If a limit sensor fails, a motor-driven carriage must run onto something soft at both ends of its two guide rods. Each machine has four such places, so 2,400 pieces are needed a year.

- The piece surrounds a 15.875 mm rod and must not drag on it.
- Behind it is a 32 mm collar, clamped to the rod. At the lower end it goes wherever the piece's thickness requires. At the upper end a 150 mm tube on the rod backs the collar against the top plate, with 0.6 mm to spare, so a thicker piece would need a shorter tube.
- At the lower end it is met by a bush flange of 28 mm diameter, at the upper end by the plain end of a 22 mm bush. Both have 0.5 mm chamfers.
- The carriage arrives at 15 mm/s with 21 kg. The stalled motor then presses with up to 325 N on each upper piece.
- Grease on the rods; room temperature; contact is rare.

The impact itself is slight: 0.5 x 21 x 0.015² is about 2 mJ. The piece mainly has to soften the stall of the motor. A flat rubber ring does that, and one shape serves all four places. NBR bears the rods' grease. The ring is cut from 6 mm sheet on a steel-rule die.

The bore is 16.5 mm, which leaves 0.3 mm all round the rod. The outside is 30 mm, which covers the 28 mm flange and stays inside the collar's edge, where it is glued.

The upper end is the harder case, because the bush's narrow end presses on only about 120 mm²: 325/120 = 2.7 MPa. The rubber will dent there but is backed by the collar over its whole face. How well it recovers from a long stall is to be tested.

The part in CadQuery (millimetres):

```python
"""Buffer."""

import cadquery as cq

ROD_D = 15.875
COLLAR_D = 32
BUFFER_T = 6

result = (
    cq.Workplane("XY")
    .circle((COLLAR_D - 2) / 2)
    .circle((ROD_D + 0.6) / 2)
    .extrude(BUFFER_T)
)
```
